Owners of a robot vacuum cleaner take this frame off, without tools, to lift out the main brush and clear its hair. In place, it keeps the brush in. Sizes in mm from the cleaner's centre at floor level: x to the R side, y rearward, z up.

- It closes a tray at z 8, x -77 to 89. The tray's rear wall ends at y 48.7.
- Tray ledges: x -59, 1 and 71, front face y 3.7, top z 9.5. Tray bars: x -37.8 and 50.2, front face y 59.6, top z 11, 25 wide inside.
- Brush: axis y 27.5, z 18.5; end collars 20 across, at x -71.8 to -64 and 68.7 to 73.4. Hair should stay off its ends.
- Bearing block: 13 square, x 74.5 to 83, held only by this frame.
- A rubber scraper with a stiff strip above it, from z 6.6, is fixed along y 52.
- Underside no lower than z 2.5. Rug edges push with up to 16 N.
- 50,000 a year.

The owner handles this part often, so it is tough PC-ABS, moulded in yellow to be easily found. The plate is 2 thick with a rim up to the tray, and its underside is at z 3.

Three hooks at the front catch the tray's ledges and take a rug's push, about 5 N each. Lugs behind the tray's rear wall keep them engaged. Two latches at the rear snap over the bars with a bite of 0.6. A straight finger, 6 mm from plate to barb, would strain 1.5 × 1.2 × 0.6/6² = 3%, too much for daily use. Each latch is therefore a U that rises to z 19.2 and comes back down to the finger.

The mouth is 145.6 x 39.2. Half rings at its ends surround the collars with 0.6 of play and leave hair little room to pass. A rib carries the bearing block, and a stop keeps it from moving outward.

Four screws with sunk heads clamp the scraper, whose bead lies in a groove.

The model, in CadQuery:

```python
"""Brush frame."""

import math
import cadquery as cq

SIDES = (-1, 1)  # L, R
DRAFT = 0.6
SHUT_OFF = 3
SMALL_CLEAR = 2.6
ROLLER_Y = 27.5
ROLLER_Z = 18.5
COLLAR_D = 20
FRAME_X, FRAME_Y, FRAME_Z, TRAY_Z = (-76.6, 89), (2.5, 60), 3, 8
MOUTH_X, MOUTH_Y = (-71.6, 74), (6.8, 46)
FRAME_MID = sum(FRAME_X) / 2
FRAME_SCREWS = [(FRAME_MID + d, 52) for d in (-65.3, -25.2, 25.2, 65.3)]
LATCHES_X, HOOKS_X = (FRAME_MID - 44, FRAME_MID + 44), (-59, 1, 71)
CLAMP_Z = 6.6
CAP_X = (74.5, 83)
CAP_W = 13


def prism(x, y, z0, z1, draft=DRAFT, r=0):
    """A rectangle over the spans x and y, extruded from z0 to z1. It narrows toward z1 by the draft, or widens if that is negative."""
    w, l = abs(x[1] - x[0]), abs(y[1] - y[0])
    if draft < 0:  # drawn from the wide end
        grow = abs(z1 - z0) * math.tan(math.radians(-draft))
        w, l, r = w + 2 * grow, l + 2 * grow, r + grow if r else 0
        z0, z1, draft = z1, z0, -draft
    sketch = cq.Sketch().rect(w, l)
    if r:
        sketch = sketch.vertices().fillet(r).reset()
    plane = cq.Plane((sum(x) / 2, sum(y) / 2, z0), (1, 0, 0), (0, 0, z1 - z0))
    return cq.Workplane(plane).placeSketch(sketch).extrude(abs(z1 - z0), taper=draft)


def plate(x, y, z0, z1):
    return prism(x, y, z0, z1, 0)


def rods(d, z0, z1):
    """A rod at each of the frame's screws."""
    return cq.Workplane("XY", origin=(0, 0, z0)).pushPoints(FRAME_SCREWS).circle(d / 2).extrude(z1 - z0)


def across(points, x0, x1):
    """A polygon in (y, z), extruded along x."""
    return cq.Workplane("YZ", origin=(x0, 0, 0)).polyline(points).close().extrude(x1 - x0)


def roller_disc(d, x0, x1):
    """A cylinder on the roller's axis."""
    return cq.Workplane("YZ", origin=(x0, 0, 0)).center(ROLLER_Y, ROLLER_Z).circle(d / 2).extrude(x1 - x0)


def cheek_y(half=14.5):
    return ROLLER_Y - half, ROLLER_Y + half


CHEEKS = ((MOUTH_X[0], 1, 3.4, 1.1), (MOUTH_X[1], -1, 2.2, 1.2))  # half rings round the roller's ends: edge of the mouth, inward, width, width of the wall behind
CHEEK_TOP = ROLLER_Z - 4


def cheek_span():
    """The length of the walls behind the half rings. Their ends lean, for the mould shuts off along them"""
    return prism((-100, 100), cheek_y(), FRAME_Z + 2, CHEEK_TOP, SHUT_OFF)


def latch_span(x):
    """The width of a latch. Its sides lean, for the mould shuts off along them"""
    return prism((x - 10.5, x + 10.5), (50, 62), FRAME_Z, 20, SHUT_OFF)


def latch_window(x, front=55.6):
    return prism((x - 15, x + 15), (front, 62), FRAME_Z, TRAY_Z + 1, -SHUT_OFF, 1)


SCRAPER_X = (MOUTH_X[0] + 0.3, MOUTH_X[1] - 0.3)

(x0, x1), (y0, y1), top = FRAME_X, FRAME_Y, FRAME_Z + 2

frame = prism(FRAME_X, FRAME_Y, TRAY_Z, FRAME_Z, 2, 2.5).faces("<Z").edges().fillet(1.4)
frame = (
    frame.cut(plate((x0 + 1.8, x1 - 1.8), (MOUTH_Y[1] - 4, y1 - 1.8), top, TRAY_Z))
    .cut(plate((MOUTH_X[1] - 1, x1 - 1.8), MOUTH_Y, top, TRAY_Z))
    .cut(plate((x0 + 1.8, MOUTH_X[0] + 1), MOUTH_Y, top, TRAY_Z))
    .cut(plate((x0 + 1.8, x1 - 1.8), (y0 + 1.2, 5.3), top, TRAY_Z))
    .union(rods(7.4, top - 0.5, CLAMP_Z))
)
for edge, way, _, wall in CHEEKS:
    frame = frame.union(prism((edge - way * wall, edge + way), cheek_y(15), top - 1, CHEEK_TOP).intersect(cheek_span()))
frame = frame.cut(prism(MOUTH_X, MOUTH_Y, FRAME_Z - 1, CHEEK_TOP + 1))
for edge, way, width, _ in CHEEKS:
    frame = frame.union(roller_disc(29, -100, 100).intersect(prism((edge - way * 0.2, edge + way * width), cheek_y(), CHEEK_TOP, FRAME_Z)))
frame = frame.cut(roller_disc(COLLAR_D + 1.2, MOUTH_X[0] - 2, MOUTH_X[1] + 2))

# a rib under the bearing cap and a stop behind it
cap_mid = sum(CAP_X) / 2
frame = frame.union(prism((cap_mid - 3, cap_mid + 3), (ROLLER_Y - 0.8, ROLLER_Y + 0.8), top - 1, ROLLER_Z - CAP_W / 2))
frame = frame.union(prism((CAP_X[1] + 0.1, CAP_X[1] + 2), (ROLLER_Y - 5, ROLLER_Y + 5), top - 1, 16))

for span in ((x0 + 1.2, MOUTH_X[0] - 0.6), (x1 - 7, x1 - 1.2)):  # lugs behind the tray keep the hooks home
    frame = frame.union(prism(span, (48.75, 50.4), top - 1, TRAY_Z + 3))

for x in HOOKS_X:  # hooks, each over a window
    hook = across(
        [(y0 + 0.2, TRAY_Z - 1), (y0 + 1.1, TRAY_Z - 1), (y0 + 1.2, TRAY_Z + 1.55), (y0 + 1.7, TRAY_Z + 1.55),
         (y0 + 1.7, TRAY_Z + 1.9), (y0 + 1.1, TRAY_Z + 3.6), (y0 + 0.2, TRAY_Z + 3.6), (y0 + 0.05, TRAY_Z)],
        x - 6, x + 6,
    )
    frame = frame.cut(prism((x - 6.5, x + 6.5), (y0 + 1.15, y0 + 2.4), FRAME_Z, TRAY_Z)).union(hook)

for x in HOOKS_X:  # slits beside the hooks
    for s in SIDES:
        mid = x + s * 7.1
        frame = frame.cut(prism((mid - 0.6, mid + 0.6), (y0 - 2.3, y0 + 1.7), FRAME_Z + 2, TRAY_Z + 0.5, -SHUT_OFF))

for x in LATCHES_X:  # U-shaped latches, pressed forward by a finger
    latch = across(
        [(54.3, top - 1), (55.6, top - 1), (55.75, 18), (57.9, 18), (58.1, FRAME_Z + 0.3), (59.3, FRAME_Z + 0.3),
         (59.4, TRAY_Z + 3.05), (60.2, TRAY_Z + 3.05), (60.2, TRAY_Z + 3.4), (59.2, TRAY_Z + 6.5), (59.1, 19.2), (54.5, 19.2)],
        x - 11, x + 11,
    )
    inside = cq.selectors.BoxSelector((x - 12, 55.5, 17.9), (x + 12, 58.1, 18.1))
    latch = latch.edges("|X").edges(inside).fillet(0.9)
    latch = latch.edges("|X").edges(">Z").fillet(2.1)
    frame = frame.cut(latch_window(x)).union(latch.intersect(latch_span(x)))

frame = (
    frame.cut(rods(5, FRAME_Z - 1, top))
    .cut(plate((SCRAPER_X[0] - 0.2, SCRAPER_X[1] + 0.2), (47, 48.2), top - 0.8, top))
    .cut(rods(SMALL_CLEAR, FRAME_Z, TRAY_Z))
)

result = frame
```
